A circuit breaker's main shaft drives its three contacts through levers. It also carries levers for the drive, the latch, the opening spring and the buffer. One lever design is wanted for all seven.

- Shaft: 25 mm, splined from end to end with 30 teeth, module 0.8. A 5 mm cross pin keeps each lever in its place along it.
- The levers point to 170, 194, 206, 266 (three of them) and 338 degrees.
- A 12 mm pin, 45 mm from the shaft's axis, usually carries a link or a 24 mm roller, each 10 mm wide.
- Three levers stand side by side, 24 mm apart.
- Hardest load: the buffer takes up 40 J in 4 mm, so 10 kN on average.
- 10,000 operations, indoors.
- 7,000 a year. Another 1,000 levers of the same radius, with the same roller, go on a plain 25 mm shaft.

The seven angles differ by multiples of 12 degrees, which is one tooth of the spline. The same lever therefore fits everywhere, turned by whole teeth. With 8,000 blanks a year, counting those for the plain shaft, a wax tool pays. I have the lever investment cast in 42CrMo4 with its fork, then bore it and broach the spline in line with the pin's eyes.

Levers 24 mm apart may be 23 mm wide. The fork's gap is 11 mm for links and rollers of 10 mm, which leaves two cheeks of 6 mm and holds the pin on both sides. The gap starts 24 mm from the axis, 9 mm short of the roller.

The hub is 42 mm across, with 8.5 mm of wall outside the spline. A 5 mm cross hole takes the locating pin.

The buffer's 10 kN, taken as square to the arm, bends the cheeks at the fork's root with 10,000 x 21 = 210 N m. Over 12 x 32 mm that is about 100 N/mm².

The part in FreeCAD (millimetres):

```python
"""Shaft lever."""

import FreeCAD as App
import Part
from FreeCAD import Vector
from math import acos, cos, degrees, pi, radians, sin, tan

SHAFT_D = 25
PIN_D = 12
LEVER_R = 45
LEVER_W = 23
HUB_D = 42
FORK_GAP = 11
FORK_ROOT = 24
SPLINE_TEETH, SPLINE_MODULE, SPLINE_FLANK, SPLINE_SHIFT, SPLINE_BORE, SPLINE_PLAY = 30, 0.8, 25, 0.2, 23.2, 0.04  # involute, centred on its ground crests
LEVER_PIN_D = 5
ORIGIN = Vector(0, 0, 0)
X_AXIS = Vector(1, 0, 0)


def polar(centre, radius, angle):
    return centre + Vector(0, radius * cos(radians(angle)), radius * sin(radians(angle)))


def pad(edges, length):
    """Extrudes an outline in the YZ plane along x, half the length each way."""
    face = Part.Face(Part.Wire(edges))
    return face.translated(Vector(-length / 2, 0, 0)).extrude(Vector(length, 0, 0))


def drill(diameter, centre=ORIGIN):
    return Part.makeCylinder(diameter / 2, 2 * LEVER_W, centre - Vector(LEVER_W, 0, 0), X_AXIS)


def spline_gaps(floor, play=0):
    """The gaps of the main shaft's spline, down to that radius; a tooth points to +y."""
    pitch, flank = SPLINE_MODULE * SPLINE_TEETH / 2, radians(SPLINE_FLANK)
    width = SPLINE_MODULE * (pi / 2 - 2 * SPLINE_SHIFT * tan(flank)) - play

    def half(r):
        pressure = acos(pitch * cos(flank) / r)
        return degrees(width / 2 / pitch + tan(pressure) - pressure - tan(flank) + flank)

    rim = SHAFT_D / 2 + 0.05
    low, high = [[polar(ORIGIN, r, side * half(r)) for r in (floor, (floor + rim) / 2, rim)] for side in (-1, 1)]
    gap = pad([
        Part.Arc(*low).toShape(),
        Part.makeLine(low[-1], high[-1]),
        Part.Arc(*high[::-1]).toShape(),
        Part.makeLine(high[0], low[0]),
    ], 3 * LEVER_W)
    return [gap.rotated(ORIGIN, X_AXIS, (k + 0.5) * 360 / SPLINE_TEETH) for k in range(SPLINE_TEETH)]


# The outline round the hub and the fork's end
fork_end, fork_end_r = Vector(0, LEVER_R, 0), 11
tangent = degrees(acos((HUB_D / 2 - fork_end_r) / LEVER_R))
hub_arc = [polar(ORIGIN, HUB_D / 2, a) for a in (tangent, 180, -tangent)]
end_arc = [polar(fork_end, fork_end_r, a) for a in (-tangent, 0, tangent)]
lever = pad([
    Part.Arc(*hub_arc).toShape(),
    Part.makeLine(hub_arc[-1], end_arc[0]),
    Part.Arc(*end_arc).toShape(),
    Part.makeLine(end_arc[-1], hub_arc[0]),
], LEVER_W)

# The fork's gap, with rounded corners at its root
fork = Part.makeBox(FORK_GAP, 2 * LEVER_R - FORK_ROOT, 2 * HUB_D, Vector(-FORK_GAP / 2, FORK_ROOT, -HUB_D))
root_edges = [e for e in fork.Edges if e.BoundBox.ZLength > HUB_D and abs(e.CenterOfMass.y - FORK_ROOT) < 0.01]
lever = lever.cut(fork.makeFillet(2, root_edges))

lever = lever.cut(drill(PIN_D, fork_end))

# A pin's hole through the shaft, square to the arm
lever = lever.cut(Part.makeCylinder(LEVER_PIN_D / 2, 2 * HUB_D, Vector(0, 0, -HUB_D)))

splined_bore = drill(SHAFT_D).cut(spline_gaps(SPLINE_BORE / 2, SPLINE_PLAY))
lever = lever.cut(splined_bore)

result = lever
Part.show(result)
```
